- Role: passes the push of a packing nut to the soft rings that seal a valve stem.
- All heights are from the top rim of the packing chamber.
- Chamber: 14 mm bore. The rings, PTFE, 8 x 14 mm, have their top 3.5 mm below the rim when new.
- Packing nut: flat inner face 3.7 mm above the rim when new, with a 10 mm hole; 19 mm free bore beneath it. It turns as it pushes.
- Stem: 8 mm, smooth, turning and sliding.
- The nut must be able to follow the rings down by at least 2 mm, and the gland must come out again when the packing is changed.
- Salty water to 90 °C, 16 bar.
- 20,000 each year.

The gland must fill the gaps on both sides of soft rings without gripping the stem. It is turned from 316 bar, with square ends so that it presses evenly.

The sleeve is 13.9 mm outside and 8.2 mm inside, 0.05 mm clear of the chamber and 0.1 mm clear of the stem all round. Gaps that small keep the PTFE from squeezing past.

Overall height is 7.2 mm, from the rings to the nut's face. The top 1.2 mm is a 16 mm collar. It gives the nut a wider face to turn on than the bare sleeve would, and it cannot drop into the chamber, so the gland can be lifted out. New, the collar stands 2.5 mm above the rim, which leaves room for the 2 mm of take-up.

CAD program (OpenSCAD, mm):

```openscad
// Gland, from its lower end, which rests on the rings; the chamber's rim is at z = 3.5 when new.
//
// CHAMBER_FLOOR and NUT_BOTTOM are heights from the valve's pipe axis, which lies 67.5 mm below the rim.

$fn = 96;
eps = 0.01;

CHAMBER_FLOOR = 55;
WASHER_T = 1;
// drawn free; nut and gland squeeze them against stem and chamber, and are retightened
RING_HIGH = 4;
RINGS = 2;
GLAND_BORE = 8.2;
GLAND_D = 13.9;
GLAND_COLLAR_D = 16;
GLAND_COLLAR = 1.2;
NUT_BOTTOM = 60;
NUT_HIGH = 13.5;
NUT_CAP = 2.3;
PACKING_Z = CHAMBER_FLOOR + WASHER_T;
GLAND_Z = PACKING_Z + RINGS * RING_HIGH;
GLAND_HIGH = NUT_BOTTOM + NUT_HIGH - NUT_CAP - GLAND_Z;

module gland() {
    difference() {
        union() {
            cylinder(d = GLAND_D, h = GLAND_HIGH);
            translate([0, 0, GLAND_HIGH - GLAND_COLLAR])
                cylinder(d = GLAND_COLLAR_D, h = GLAND_COLLAR);
        }
        translate([0, 0, -eps])
            cylinder(d = GLAND_BORE, h = GLAND_HIGH + 2 * eps);
    }
}

gland();
```
